Please close the battery pack of a toy quadcopter for good; users must not get at the cell. Volume is 200,000 a year.

In mm, with tail +y and up +z: the ABS tray below is 28 wide with 1 mm walls, has its underside at z = 7.75, with a 1.8 mm chamfer along the sides, and its rim at z = 18.6, runs from y = −7, and is open at the tail from y = 60.8. The pack slides forward under a ceiling at z = 19.7, which ends at y = 56.4; behind that the pack is in the open, and is pulled out there by hand. The charge board needs the strip along the walls behind y = 43. It has a lamp at (4, 55.4) that must be seen from above while the pack charges, which it does outside the toy.

The tray's latch is a tongue 14 wide that comes out through the open tail, with its top at z = 9.15. Its end must rise 1.7 there to let go, but much more would overstrain it.

"For good" suggests a weld, so the lid is ABS like the tray and is joined to its rim by ultrasound. It is moulded as an L: a flat top and a cap that turns down to close the tail.

A weld of flat on flat is weak and uneven, so the lid has a pointed ridge under its top, 0.25 mm high and 0.3 mm wide, which melts first. It runs along the middle of the rim at the sides and the front, and is broken over the battery contacts (x = −4.5 to 4.5) and the charge socket (+x side, y = 44.5 to 53). Spread over the 1 mm rim, it leaves a film of 0.04 mm, which the gap under the ceiling can spare.

The top is 1 mm thick and is drawn up to z = 19.6, 0.1 mm under the ceiling; once it lies on the film, 0.06 mm is left. A bevel on its front edge, 0.6 mm high, leads the pack in. Lips 0.9 mm deep run inside the tray's walls and locate the lid for welding. They stop at y = 43, ahead of the charge board.

The cap is 1.2 mm thick and has an opening 14.8 mm wide for the latch. Its upper edge is at z = 11.15, so the tongue can rise 2.0 mm: enough to let go, and then it meets a stop.

At rest this leaves a slot 2.0 mm high above the tongue. It keeps fingers out, but not a wire, which would meet the cell's bare foil 20 mm in. The lid can't close the slot, as the tongue needs 1.7 mm of it. So the cell's designer is asked for a plate of 0.5 mm glass-epoxy, taped over the cell's tail end before the cell is laid in the tray. It is 25 by 8 mm with 2 mm corners, as that end is; a plate 24 mm wide would leave 0.5 mm of foil bare at each side. The lid's lips pass 0.55 mm above it. No packs may be made until the cell has this plate, as a child's wire could pierce the foil without it.

Three ribs, 0.5 mm high, give the fingers a hold. They lie behind y = 57, outside the ceiling. A 1.2 mm hole shows the lamp.

The part in FreeCAD (millimetres):

```python
"""Battery lid."""

import math
import FreeCAD as App
import Part
from FreeCAD import Vector

WALL, THIN = 1.2, 1.0  # of the cap; of the top, the lips and the tray's walls
SLIGHT = 0.6
PACK_HALF, PACK_Y, PACK_Z = 14, (-7, 62), (7.75, 19.6)
PACK_KEY = 1.8
GRIP, GRIP_Y, GRIP_HALF = (0.7, 0.5), (58.2, 59.7, 61.2), 9  # the ribs by which it is drawn: section, places, half length
LATCH_HALF = 7
LATCH_T = 1.4
LATCH_LIFT = 2
CHARGE_BOARD = (12.8, 44, 57.5)
CHARGE_LAMP = (4, 55.4)
WELD_RIDGE = (0.3, 0.02, 0.25)  # width at the root and at the tip, and height
CONTACT_GAP, SOCKET_GAP = 4.5, (44.5, 53)  # where the ridge is broken: half width at the front, and y on the +x side


def slope(degrees):
    return math.tan(math.radians(degrees))


PACK_RIM, PACK_END, CELL_Z = PACK_Z[1] - THIN, PACK_Y[1] - WALL, PACK_Z[0] + LATCH_T


def rect(x0, x1, y0, y1, r=0):
    return [(x0, y0, r), (x1, y0, r), (x1, y1, r), (x0, y1, r)]


def centred(wide, long, r=0, at=(0, 0)):
    return rect(at[0] - wide / 2, at[0] + wide / 2, at[1] - long / 2, at[1] + long / 2, r)


def outline(corners, z, inset=0.0):
    """A closed outline at z through anticlockwise corners (x, y, radius), moved inward by inset."""
    points, runs = [Vector(c[0], c[1], z) for c in corners], []
    for k, corner in enumerate(corners):
        into = (points[k] - points[k - 1]).normalize()
        out = (points[(k + 1) % len(points)] - points[k]).normalize()
        turn = math.atan2(into.cross(out).z, into.dot(out))
        inward = Vector(-into.y - out.y, into.x + out.x, 0).normalize()
        tip = points[k] + inward * (inset / math.cos(turn / 2))
        r = max(corner[2] - inset * math.copysign(1, turn), 0.1) if corner[2] else 0
        reach = r * abs(math.tan(turn / 2))
        runs.append((tip - into * reach, tip + inward * math.copysign(r / math.cos(turn / 2) - r, turn), tip + out * reach))
    edges = []
    for run, following in zip(runs, runs[1:] + runs[:1]):
        if (run[0] - run[2]).Length > 1e-6:
            edges.append(Part.Arc(*run).toShape())
        if (run[2] - following[0]).Length > 1e-6:
            edges.append(Part.LineSegment(run[2], following[0]).toShape())
    return Part.Wire(edges)


def tower(corners, *levels):
    """One outline at several levels (z, inset), joined by straight walls."""
    return Part.makeLoft([outline(corners, z, inset) for z, inset in levels], True, True)


def prism(corners, z0, z1, draft=0.0):
    """An outline at z0, drawn out to z1 and narrowing by the draft."""
    if draft:
        return tower(corners, (z0, 0), (z1, abs(z1 - z0) * slope(draft)))
    return Part.Face(outline(corners, z0)).extrude(Vector(0, 0, z1 - z0))


def pack_plan(end, r=0):
    return [(-PACK_HALF, PACK_Y[0], 2), (PACK_HALF, PACK_Y[0], 2), (PACK_HALF, end, r), (-PACK_HALF, end, r)]


def tray_skin(depth):
    """The tray, open toward the tail, depth inside its skin."""
    floor, key, lean = PACK_Z[0] + depth, PACK_KEY - 0.6 * depth, (PACK_RIM - PACK_Z[0] - PACK_KEY) * slope(SLIGHT)
    return tower(pack_plan(90), (floor, depth + key + lean), (floor + key, depth + lean), (PACK_RIM, depth))


nose, inner = 0.6, PACK_HALF - THIN - 0.05

cap = prism(rect(-PACK_HALF + 0.02, PACK_HALF - 0.02, PACK_END, PACK_Y[1] - 0.02, 0.5), PACK_RIM, PACK_Z[0], SLIGHT)
cap = cap.common(tray_skin(0))
cap = cap.cut(prism(rect(-LATCH_HALF - 0.4, LATCH_HALF + 0.4, PACK_END - 1, PACK_Y[1] + 1), PACK_Z[0] - 1, CELL_Z + LATCH_LIFT, SLIGHT))  # its top stops the latch

# drawn as moulded; it melts into the weld along the middle of the tray's rim
root, tip, high = WELD_RIDGE
ridge = tower(pack_plan(90), (PACK_RIM, (THIN - root) / 2), (PACK_RIM - high, (THIN - tip) / 2))
ridge = ridge.cut(tower(pack_plan(90), (PACK_RIM, (THIN + root) / 2), (PACK_RIM - high, (THIN + tip) / 2)))
for gap in (rect(-CONTACT_GAP, CONTACT_GAP, PACK_Y[0] - 1, 0), rect(10, 15, *SOCKET_GAP), rect(-20, 20, PACK_END - 0.5, 95)):  # the last is the open tail
    ridge = ridge.cut(prism(gap, PACK_RIM - 1, PACK_RIM + 1))

lid = prism(pack_plan(PACK_Y[1], 0.6), PACK_RIM, PACK_Z[1])
bevel = Part.makePolygon([
    Vector(-20, PACK_Y[0], PACK_Z[1] - nose),
    Vector(-20, PACK_Y[0] + 2 * nose, PACK_Z[1]),
    Vector(-20, PACK_Y[0], PACK_Z[1]),
    Vector(-20, PACK_Y[0], PACK_Z[1] - nose),
])
lid = lid.cut(Part.Face(bevel).extrude(Vector(40, 0, 0)))
lid = lid.fuse(cap)
lid = lid.fuse(ridge)
for y in GRIP_Y:
    lid = lid.fuse(prism(centred(2 * GRIP_HALF, GRIP[0], 0, (0, y)), PACK_Z[1], PACK_Z[1] + GRIP[1], 10))
lip_y = PACK_Y[0] + 2.2
lip = Part.makeBox(THIN, CHARGE_BOARD[1] - 1 - lip_y, 0.9, Vector(inner - THIN, lip_y, PACK_RIM - 0.9))
lid = lid.fuse(lip).fuse(lip.mirror(Vector(0, 0, 0), Vector(1, 0, 0)))  # lips that locate it
lid = lid.cut(Part.makeCylinder(1.2 / 2, PACK_Z[1] - PACK_RIM, Vector(*CHARGE_LAMP, PACK_RIM)))

result = lid.removeSplitter()
Part.show(result)
```
